A robot's laser ranger looks round the room from a turning head. This part carries the ranger and is driven by a belt. Take radii from the head's axis and heights from the floor.

- Ball bearing: 37 mm outside, z 65 to 72; its outer ring turns with the head.
- Fixed deck below at z 64; fixed shroud at radius 36.4.
- Round belt, 1.5 mm, centre at z 68, from a pulley of 5 mm pitch radius at 1,400 rpm.
- Head speed: 300 rpm within 10 %.
- Ranger: 44 × 22 mm, centre 6 mm ahead of the axis, underside at z 77.5; screw ears (2.2 mm) at x ±7, 9 mm behind the axis.
- Hood: inside radius 31.4, outside 33, standing at z 75.
- Power coupler: ring of 20 mm, 2 mm high, top at z 73; its lead goes up through the middle.
- Yearly need: 200,000.

1,400 rpm × 5 / 22 gives 318 rpm, so the belt's groove has a pitch radius of 22 mm. That fits round the bearing: 2.7 mm of wall remains between the groove's floor and the seat, and belt and bearing lie within 0.5 mm of one plane, so the belt's pull hardly tilts the head.

The seat is 37.1 mm, a slip fit for adhesive, with a shoulder at z 72 that meets only the outer ring. Pressing the thin ring in could make it run rough. Glass-filled nylon keeps the seat stiff.

Above, a 2 mm deck of 33 mm radius carries the rest. Two screw bosses and two ribs end level at z 77.5, so the ranger doesn't rock. A low ring centres the hood with under 0.1 mm free all round. A 6 mm hole in the middle passes the lead.

The groove is an undercut all round, and two slides in the mould form it.

The part in CadQuery (millimetres):

```python
"""Lidar rotor."""

import math
import cadquery as cq


def both(*places):
    """Each place, and its mirror image across x = 0."""
    return [(side * p[0], *p[1:]) for p in places for side in (1, -1)]


DRAFT = 0.6
BOSS = {2.2: 4.8, 2.9: 6}
PILOT = {2.2: 1.75, 2.9: 2.3}
LIDAR_DECK = 64
BELT_Z = 68
PULLEYS = (22, 5)


def tan(degrees):
    return math.tan(math.radians(degrees))


HEAD_R, HEAD_DECK, BELT_D = 33, 75, 1.5
RANGER_EARS, RANGER_AT = both((7, -15)), (0, 6, HEAD_DECK + 2.5)


def groove(pitch_r):
    """A vee that the round belt lies in, as corners of a profile from below."""
    r = pitch_r - BELT_D / 2
    return [(r + 1.8, BELT_Z - 2.6), (r + 1.8, BELT_Z - 1.9), (r, BELT_Z - 0.36), (r, BELT_Z + 0.36), (r + 1.8, BELT_Z + 1.9), (r + 1.8, BELT_Z + 2.6)]


seat = LIDAR_DECK + 8
profile = [
    (18.56, BELT_Z - 2.6), *groove(PULLEYS[0]), (21, BELT_Z + 2.8), (21, HEAD_DECK - 2), (HEAD_R, HEAD_DECK - 2), (HEAD_R, HEAD_DECK), (HEAD_R - 1.68, HEAD_DECK),
    (HEAD_R - 1.68, HEAD_DECK + 2), (HEAD_R - 2, HEAD_DECK + 2.5), (HEAD_R - 3, HEAD_DECK + 2.5), (HEAD_R - 3.05, HEAD_DECK),
    (3, HEAD_DECK), (3, HEAD_DECK - 2), (17, HEAD_DECK - 2), (17, seat), (18.56, seat),
]
rotor = cq.Workplane("XZ").polyline(profile).close().revolve(360, (0, 0, 0), (0, 1, 0))

# Screw bosses from their root to their face, with pilot holes for tapping screws.
ears = [(RANGER_AT[0] + x, RANGER_AT[1] + y) for x, y in RANGER_EARS]
root, face = HEAD_DECK - 0.5, RANGER_AT[2]
bosses = (
    cq.Workplane("XY", origin=(0, 0, root))
    .pushPoints(ears)
    .circle(BOSS[2.2] / 2 + (face - root) * tan(DRAFT))
    .extrude(face - root, taper=DRAFT)
)
pilots = (
    cq.Workplane("XY", origin=(0, 0, face))
    .pushPoints(ears)
    .circle((PILOT[2.2] + 0.06) / 2)
    .extrude(-5, taper=DRAFT)
)
rotor = rotor.union(bosses).cut(pilots)

pads = (
    cq.Workplane("XY", origin=(0, 0, root))
    .pushPoints(both((16, 8)))
    .rect(1.5, 12)
    .extrude(face - root, taper=DRAFT)
)
rotor = rotor.union(pads)

result = rotor
```
